- In a plug-in electricity meter socket, each meter blade enters between two copper leaves inside a jaw. Alone, each leaf presses with about 52 N. This part pinches them from behind to about 85 N, so that a greased blade (friction 0.17) is held with at least 20 N, also when hot.
- Datum: the jaw screw's axis, on the steel foot that the part sits on.
- Leaves: 20 mm long. Their backs are upright from 10.1 to 15.1 mm up, 4.2 apart at rest and 4.8 with a blade in. Below that they flare to 4.7 at rest.
- Foot: flat for 9 mm each way lengthwise. Its collar is 6.5 across and 1.5 high; the screw ends 2.1 up.
- Jaw legs: 10.2 mm apart inside.
- It is set on the foot first, and slides with it into the jaw endways, over the leaves.
- Damp outdoor box; the jaw may run 65 K above the air.
- 400,000 a year.

The copper falls 85 - 52 = 33 N short on each leaf, and a U spring behind the pair supplies that. The grip becomes 2 x 85 x 0.17 = 29 N, an estimate to be tested.

It is blanked and bent on a multi-slide from 0.6 mm stainless 301, which keeps its force at jaw heat and needs no plating in the damp. It is bent further closed than it sits, so it already presses before a blade arrives. Each arm gives about 0.8 mm under 33 N, so the program draws it free, with its tips 4.8 - 2 x 0.8 = 3.2 mm apart. Formed with them 4.2 mm apart, as the leaves rest, it would add only about 12 N to each leaf, not 33.

Free, the arms lean in 10 degrees. They touch the leaves 13.1 mm up, behind the flat contacts. 

The collar is too wide to fit inside the U, so a 7 mm window clears it and the screw's end. Two straps of 5.5 mm remain. Their stress is 33 x 12.8 / (2 x 5.5 x 0.6²/6) = 640 MPa, which calls for spring-hard strip.

Corners of 6 mm radius on the arm tips lead it onto the leaves. They start where the free arms stand 5.3 mm apart, clear of the leaves' 4.7. Corners of 3 mm would start at 4.3 mm, where the leaves stand 4.2 apart, and with so little to spare could catch on the leaves' ends.

The part in build123d (millimetres):

```python
"""Jaw spring, drawn free, as it is formed. U spring that pinches the jaw's leaves; its window sits over the foot's collar."""

from build123d import *

JAW_W = 12.6
SPRING_T, SPRING_R, SPRING_L, SPRING_ARM, SPRING_LEAN = 0.6, 3.2, 18, 8.9, 10  # free, its tips stand 3.2 apart
SPRING_WINDOW, SPRING_CORNER = 7, 6  # its round corners lead it onto the leaves
SPRING_RUN = [(0, 90 + SPRING_LEAN, SPRING_R), (SPRING_ARM, 0, 0)]
UP = (Align.CENTER, Align.CENTER, Align.MIN)
CUT = Mode.SUBTRACT


def strip(run, t, start=0):
    """Section of a bent strip whose underside leaves (start, 0) along x; run: (straight, angle, inside radius)."""
    with BuildSketch() as section:
        with BuildLine():
            ends = []
            for side in (0, t):
                at, way = Vector(start, side), Vector(1, 0)
                for straight, angle, r in run:
                    if straight:
                        at = Line(at, at + way * straight) @ 1
                    if angle:
                        arc = JernArc(at, way, r + (t - side if angle > 0 else side), angle)
                        at, way = arc @ 1, arc % 1
                ends.append(at)
            Line(*ends)
            Line((start, 0), (start, t))
        make_face()
    return section.sketch


with BuildPart() as spring:
    with BuildSketch(Plane.XZ):
        add(strip(SPRING_RUN, SPRING_T))
        mirror(about=Plane.YZ)
    extrude(amount=SPRING_L / 2, both=True)
    fillet(spring.edges().filter_by(GeomType.LINE).group_by(SortBy.LENGTH)[0], SPRING_CORNER)
    Box(JAW_W, SPRING_WINDOW, SPRING_R + SPRING_T, align=UP, mode=CUT)

result = spring.part
```
